This part closes the outboard side of a small robot's track and guides the hinge pins there. The same part should serve left and right, turned half round; 100 a year.

Take the module's centre as datum, y outboard. The pins are 1.5 mm thick, end at y 43, and must follow a 58 mm arc about a point 110 mm below the datum. The links' outer faces are at y 41. Two idler axles at x ±32, z −51 have 3.9 mm journals that end at y 44, each with an M2 thread in its end. The front one slides from 0.5 mm back to 1.5 mm forward when the track is tensioned. Above the middle, a chassis lug with its underside at z −46 offers a 1.6 mm screw from above, at y 45.2. The lug stands on a chassis beam that ends at y 43.7, within x ±25.5 and outside a 62.9 mm arc about the point that the pins circle; under the lug a notch in the beam, 9 mm wide, leaves room from y 41 outward. One pin end can press on its guide with about 60 N.

The pins need a curved groove with a wall on each side, standing on a plate that also holds both axle ends. I sinter it in PA12, outer face down, so groove, sockets and boss come out together.

The plate is 3.3 mm thick, 74 mm long and 19 mm high, with an arched lower edge. The groove's walls rise 2.4 mm from it to y 41.3, which leaves the links 0.3 mm. The groove is 2 mm wide, and a pin overlaps it by 1.7 mm with the track centred. The wall is nearly flat, so the pin first touches it along a line, at about 170 MPa by Hertz (with 1700 MPa for the nylon's modulus). PA12 yields near 48 MPa, so 60 N leaves a dent. The pressure is down to 48 MPa once 60 / (1.7 × 48) = 0.74 mm of the pin's width bears, and the dent is then 0.1 mm deep. That only adds to the groove's 0.5 mm of play, though a load left standing will deepen it somewhat. Over the last 3 degrees the walls flare by 1.1 mm, and the side faces have 0.8 mm ramps, so a link that arrives off line is led in.

Only the front axle moves, but both ends are slotted, because either end may be the front. A small boss at the middle of the top edge meets the lug and backs the plate, which takes the screw. Two curved slots and two triangular windows pierce the plate.

The model, in FreeCAD:

```python
"""Side plate. One piece for both sides, so both ends are slotted, under the screws' heads."""

import math
import FreeCAD as App
import Part
from FreeCAD import Vector

spacing = 110  # from the datum down to the centre of the neighbour, the module that the track drives on; the pins' arc is centred there
shell_screw = (1.6, 8, 3)
link_width = 12
track_y = 35
guide_r = 58  # pin line on the hollow arc, about the neighbour's axis
link_gap = 0.3
idler_x = 32
idler_z = -51
take_up = (-0.5, 1.5)  # the nose axle slides so far along x, which takes up 3.6 mm of track
groove_half, rail_angle, groove_mouth = 1, 24, (3, 1.1)  # the pins' guide groove and its flared ends
side_lead, side_lead_length = 0.8, 3  # lead-in of each face that guides the track sideways
bond = 0.2
m2_clear = 2.2
track_y1 = track_y + link_width / 2
rail_y1 = track_y1 + link_gap
plate_y0, plate_y1 = 43.7, 47
plate_half, plate_top, plate_bottom, plate_arch_r = 37, -46, -65, 53.2
plate_corners = (2, 3.5)  # radii below and above
plate_slot_angles, plate_slot_w = (5, 25), 2.4
plate_window_x, plate_window_r = 27, 62.4
tie_y, tie_lug = 45.2, (10, 3)  # screw from the beam's lug down into the plate's middle; the lug's width and height
journal_d = 3.9
axle_half = 44


def polar(r, angle, centre=(0, 0)):
    return (centre[0] + r * math.cos(math.radians(angle)), centre[1] + r * math.sin(math.radians(angle)))


OUT = Vector(0, 1, 0)
neighbour = (0, -spacing)


def arc(r, start, end, centre=neighbour):
    return Part.makeCircle(r, Vector(*centre, 0), Vector(0, 0, 1), start, end)


def lines(*points):
    return Part.makePolygon([Vector(*p, 0) for p in points]).Edges


def side(edges, y0, y1):
    """The solid from y0 to y1 whose outline in the side view (x, z) is drawn in XY."""
    face = Part.Face(Part.Wire(edges))
    face.Placement = App.Placement(Vector(0, y0, 0), App.Rotation(Vector(1, 0, 0), 90))
    return face.extrude(OUT * (y1 - y0))


def take_up_slot(d, s=1):
    """The room that a round of diameter d sweeps as it slides with the nose axle, in the side view; s = -1 mirrors it to the tail."""
    x, half, r = s * (idler_x + sum(take_up) / 2), (take_up[1] - take_up[0]) / 2, d / 2
    return (
        [arc(r, -90, 90, (x + half, idler_z))]
        + lines((x + half, idler_z + r), (x - half, idler_z + r))
        + [arc(r, 90, 270, (x - half, idler_z))]
        + lines((x - half, idler_z - r), (x + half, idler_z - r))
    )


def groove_rail(back, face):
    """One wall of the pins' groove in the side view, between two radii about the neighbour's axis, flared at both ends."""
    flare_angle, flare = groove_mouth
    edges = []
    for r, half, s in ((back, rail_angle, 1), (face, rail_angle - flare_angle, -1)):
        edges.append(arc(r, 90 - half, 90 + half))
        end = 90 + s * rail_angle
        points = [polar(back, end, neighbour), polar(face + math.copysign(flare, back - face), end, neighbour), polar(face, end - s * flare_angle, neighbour)]
        edges += lines(*points[::s])
    return edges


def arc_slot(r, start, end, width):
    """A slot in the side view along an arc about the neighbour's axis, with round ends."""
    return [
        arc(r + width / 2, start, end),
        arc(width / 2, end, end + 180, polar(r, end, neighbour)),
        arc(r - width / 2, start, end),
        arc(width / 2, start + 180, start + 360, polar(r, start, neighbour)),
    ]


rail_ends = [(polar(guide_r, 90 - s * rail_angle, neighbour), 90 - s * (90 + rail_angle)) for s in (1, -1)]
plate_ends = [((s * plate_half, plate_bottom + 5), 90 - s * 90) for s in (1, -1)]


def side_lead_ins(ends, y):
    """Ramps to cut from the ends of a face at y that looks along -y. An end is a place in the side view and the way out."""
    ramps = []
    for at, turn in ends:
        c, s = polar(1, turn)
        way_out = Vector(c, 0, s)
        across = way_out.cross(OUT)
        base = Vector(at[0], y, at[1]) - across * 5.5
        tip = base - way_out * side_lead_length
        end = base + way_out * side_lead_length
        wedge = Part.Face(Part.makePolygon([tip, end + OUT * (2 * side_lead), end, tip]))
        ramps.append(wedge.extrude(across * 11))
    return ramps


thickness = plate_y1 - plate_y0
centre = Vector(0, plate_y0, -spacing)

corners = [(-plate_half, plate_bottom), (plate_half, plate_bottom), (plate_half - 0.5, plate_top), (-plate_half + 0.5, plate_top)]
plate = side(lines(*corners, corners[0]), plate_y0, plate_y1)
plate = plate.cut(Part.makeCylinder(plate_arch_r, thickness, centre, OUT))
for z, r in zip((plate_bottom, plate_top), plate_corners):
    plate = plate.makeFillet(r, [e for e in plate.Edges if e.BoundBox.YLength > 1 and abs(e.CenterOfMass.z - z) < 0.01])

for back, face in ((plate_arch_r, guide_r - groove_half), (plate_window_r - 0.2, guide_r + groove_half)):  # the pins' groove
    plate = plate.fuse(side(groove_rail(back, face), rail_y1, plate_y0)).removeSplitter()
for ramp in side_lead_ins(rail_ends, rail_y1):
    plate = plate.cut(ramp)
for ramp in side_lead_ins(plate_ends, plate_y0):  # for the pins' ends, as they come round the idlers
    plate = plate.cut(ramp)

for s in (1, -1):
    plate = plate.fuse(side(take_up_slot(journal_d + 2.6, s), rail_y1, plate_y0)).removeSplitter()
    for d, y in ((journal_d + bond, axle_half), (m2_clear, plate_y1)):
        plate = plate.cut(side(take_up_slot(d, s), rail_y1, y))

# boss that backs the plate beside the tie screw
boss_width = tie_lug[0] - 2
boss = Part.makeBox(boss_width, plate_y0 - rail_y1, 3, Vector(-boss_width / 2, rail_y1, plate_top - 3))
plate = plate.fuse(boss).removeSplitter()
plate = plate.cut(Part.makeCylinder(0.6, shell_screw[1] + 1, Vector(0, tie_y, plate_top + tie_lug[1]), Vector(0, 0, -1)))

window = Part.makeBox(2 * plate_window_x, thickness, 10, Vector(-plate_window_x, plate_y0, plate_top - 1.8 - 10))
plate = plate.cut(window.cut(Part.makeCylinder(plate_window_r, thickness, centre, OUT)))
first, last = plate_slot_angles
for start in (90 + first, 90 - last):
    plate = plate.cut(side(arc_slot(guide_r, start, start + last - first, plate_slot_w), plate_y0, plate_y1))

result = plate.removeSplitter()
Part.show(result)
```
